A quadcopter's deck plate joins four motors and carries the battery. From the centre of its underside, the motor axes are at (±26.5, ±26.5) mm, y forward. Each motor is held by three M1.4 screws on a 6.6 mm circle, one of them pointing square to the fore-and-aft centre line. Below lie 40 mm ducts about the same axes, which need their air from above. A 45 g battery sits in the middle under a 12 mm wide strap that passes round the plate's front and rear edges. Two camera feet, 5.2 mm across, stand on top at (±13.7, 16.4) with M1.4 screws from above and no room for nuts. In a hard landing each motor seat pushes up with 13.5 N against the battery. The plate may weigh 5 g. The maker needs 1,500 a year and cannot cut fibre laminate.

An X leaves the ducts open and keeps the mass down. Without laminate, 7075-T6 sheet is the stiff, strong choice, and a router cuts the outline without a dedicated tool.

The arms are 4.2 mm wide and 1.5 mm thick, with about 26 mm from root to motor axis. They yield at 500 × (4.2 × 1.5² / 6) / 26 = 30 N, over twice the 13.5 N. In 1 mm sheet that would be 13 N, just under the load.

The 18.4 mm square middle leaves about 12 mm of edge between two arms, so the strap fits there and cannot wander. Round pads of 9.8 mm take the motor screws in 1.6 mm holes, around a 3.5 mm hole over the shaft. Two 4.2 mm ears beside the front arms are tapped M1.4 right through, which gives five turns of thread. Inner corners are blended at 0.9 mm, which suits the cutter and eases the stress at the arm roots.

The part in OpenSCAD (millimetres):

```openscad
// Deck plate, of 7075-T6 aluminium sheet.

$fn = 96;
eps = 0.01;

MOTOR_XY = 26.5;
M14 = 1.4;
M14_CLEAR = 1.6;
MOTOR_PCD = 6.6;  // standard three-hole M1.4 pattern of 08xx motors
PLATE_T = 1.5;
PLATE_CENTRE = 18.4;
ARM_W = 4.2;
MOTOR_PAD_D = 9.8;
PLATE_BLEND = 0.9;
PLATE_HOLE = 3.5;
EAR_AT = [13.7, 16.4];
EAR_D = 4.2;

// One screw of each motor points to the centre line.
module motor_places() {
    for (side = [-1, 1], end = [-1, 1])
        translate([side * MOTOR_XY, end * MOTOR_XY])
            rotate(side < 0 ? 0 : 180)
                children();
}

module plate_outline() {
    offset(r = -PLATE_BLEND) offset(delta = PLATE_BLEND) {
        square(PLATE_CENTRE, center = true);
        for (a = [45, 135])
            rotate(a)
                square([2 * MOTOR_XY * sqrt(2), ARM_W], center = true);
        motor_places()
            circle(d = MOTOR_PAD_D);
        ear_places()
            circle(d = EAR_D);
    }
}

module ear_places() {
    for (side = [-1, 1])
        translate([side * EAR_AT[0], EAR_AT[1]])
            children();
}

module hole(d) {
    translate([0, 0, -eps])
        cylinder(d = d, h = PLATE_T + 2 * eps);
}

difference() {
    linear_extrude(PLATE_T)
        plate_outline();
    motor_places() {
        hole(PLATE_HOLE);
        for (a = [0, 120, 240])
            rotate(a)
                translate([MOTOR_PCD / 2, 0])
                    hole(M14_CLEAR);
    }
    ear_places()
        hole(M14);
}
```
